The lid of a filter funnel needs an air inlet that is also its handle. Heights are from the lid's top face.

- The lid is 0.8 mm stainless sheet with a 9.1 mm hole in its centre. The joint is permanent and is polished afterwards.
- A cotton-wool plug is pushed into the air passage, which must be at least 6 mm wide and open right through.
- Gloved fingers lift the lid by this piece. Lid and seal weigh about 1 N.
- No more than 25 mm may stand above the lid.
- It is splashed with sample, wiped with ethanol and steamed at 121 °C.
- 2,000 a year.

A plain tube with a shoulder does both jobs. It stands 18 mm high and 12 mm across, enough for a gloved finger and thumb, and stays within the 25 mm allowed. A 7 mm bore runs straight through, so the cotton plug goes in easily and the bore can be brushed.

The lower end steps down to a 9 mm spigot, 1.5 mm long. It locates in the 9.1 mm hole with 0.05 mm a side and shows 0.7 mm below the sheet. The shoulder is 1.5 mm wide and sits on the lid, which sets the tube square for welding.

I turn it from 316 bar, so it welds to the stainless lid and stands the same cleaning. The top edge has a 0.5 mm chamfer.

CAD program (build123d, mm):

```python
"""Vent nipple."""

from math import radians, tan
from build123d import *

NIPPLE_D, NIPPLE_H, NIPPLE_EDGE = 12, 18, 0.5
VENT_D = 7
SPIGOT_D = 9
SPIGOT_H = 1.5


def outline(*corners):
    """A closed outline through corners (x, y), or (x, y, radius) where they are rounded."""
    points, spans, edges = [Vector(c[:2]) for c in corners], [], []
    for corner, before, here, after in zip(corners, points[-1:] + points, points, points[1:] + points):
        back, on = (before - here).normalized(), (after - here).normalized()
        run = corner[2] / tan(radians(back.get_angle(on) / 2)) if corner[2:] else 0
        spans.append((here + back * run, here + on * run))
        if run:
            edges.append(Edge.make_tangent_arc(spans[-1][0], -back, spans[-1][1]))
    return Face(Wire(edges + [Edge.make_line(a[1], b[0]) for a, b in zip(spans, spans[1:] + spans)]))


def turned(*corners):
    """A body of revolution about z, through corners (radius, z)."""
    half = outline(*corners)
    with BuildPart() as body:
        with BuildSketch(Plane.XZ):
            add(half)
        revolve(axis=Axis.Z)
    return body.part


def nipple_outside():
    r = NIPPLE_D / 2
    return [(SPIGOT_D / 2, -SPIGOT_H), (SPIGOT_D / 2, 0), (r, 0), (r, NIPPLE_H - NIPPLE_EDGE), (r - NIPPLE_EDGE, NIPPLE_H)]


result = turned((VENT_D / 2, -SPIGOT_H), *nipple_outside(), (VENT_D / 2, NIPPLE_H))
```
